We need a reinforcement for the inside of a floor jack's side plate, where the rear spindle passes through. The plate is 5 mm S355.

Measure from the spindle's axis. The plate ends 20.5 mm behind it and 24.5 mm below. Further forward its lower edge is turned outward, in a bend of 10 mm radius on the inner face, with the underside 32.5 mm below the axis; a relief 100 to 106 mm ahead, reaching up to 21.5 mm below the axis, separates the two. A raised panel begins about 21 mm below the axis, above that edge.

The spindle is 17.8 mm in diameter, in an 18 mm hole. It pushes rearward with 55 kN a side and bears up to 1.6 mm short of the plate's outer face. The plate also bends: 3.8 kN·m at a section 217 mm ahead, falling evenly to nothing at 505 mm, with the lower edge stretched.

Other parts pass 8.5 mm inside the plate. Our strip dies take 8 mm. We need 100,000 a year, for both sides.

The plate alone would give the spindle 3.4 mm to bear on, or about 900 MPa. An 8 mm doubler raises that to 11.4 mm and 270 MPa, which S355 bears. It is also the thickest the dies take, and leaves 0.5 mm to the parts inside.

Round the spindle the piece is broad, to spread the force into the plate. A 20 mm hole 35 mm ahead of the axis gives a second weld close to the load, inside the outline. From there a narrow strip runs forward under the panel, along the stretched lower edge. The plate's bend curves away from it, by 3.4 mm at the strip's lower edge, so the strip is welded along its upper edge, where it lies against the plate. It ends 357 mm ahead of the spindle, where the bending has fallen to about half. Its edge rises over the plate's relief.

The blank is flat, so one piece serves both sides. The weld hole is pierced in the die. The spindle's hole is drilled through doubler and plate together after welding, so that both share the load.

CAD program (FreeCAD, mm):

```python
"""Rear doubler. x runs forward and y up; the spindle's axis is at SPINDLE, not at the origin."""

import math

import FreeCAD as App
import Part
from FreeCAD import Vector

SPINDLE = (-217, 43)
PLATE_REAR = -237.5
SPINDLE_END = 18
REAR_DOUBLER_T = 8
REAR_DOUBLER = [(PLATE_REAR, 18.5, 19), (-140, 18.5, 20), (-114, 22.5, 8), (-98, 13, 10), (140, 13, 4), (140, 22, 4), (-90, 23, 60), (-125, 35, 60), (-205, 66, 20), (PLATE_REAR, 66, 14)]
WELD_HOLE = ((-182, 38), 20)  # the rear doubler is welded round this hole too


def outline(corners):
    """A face through corners (x, y, radius)."""
    points = [Vector(x, y, 0) for x, y, _ in corners]
    arcs = []
    for i, (x, y, radius) in enumerate(corners):
        corner = points[i]
        back = (points[i - 1] - corner).normalize()
        ahead = (points[(i + 1) % len(points)] - corner).normalize()
        inward = (back + ahead).normalize()
        half = back.getAngle(ahead) / 2
        reach = radius / math.tan(half)
        start = corner + back * reach
        middle = corner + inward * (radius / math.sin(half) - radius)
        end = corner + ahead * reach
        arcs.append((start, middle, end))

    edges = []
    for i, (start, middle, end) in enumerate(arcs):
        edges.append(Part.Arc(start, middle, end).toShape())
        edges.append(Part.LineSegment(end, arcs[(i + 1) % len(arcs)][0]).toShape())
    return Part.Face(Part.Wire(edges))


def doubler(corners, t, *holes):
    piece = outline(corners).extrude(Vector(0, 0, t))
    for (x, y), d in holes:
        piece = piece.cut(Part.makeCylinder(d / 2, t, Vector(x, y, 0)))
    return piece


result = doubler(REAR_DOUBLER, REAR_DOUBLER_T, (SPINDLE, SPINDLE_END), WELD_HOLE)
Part.show(result)
```
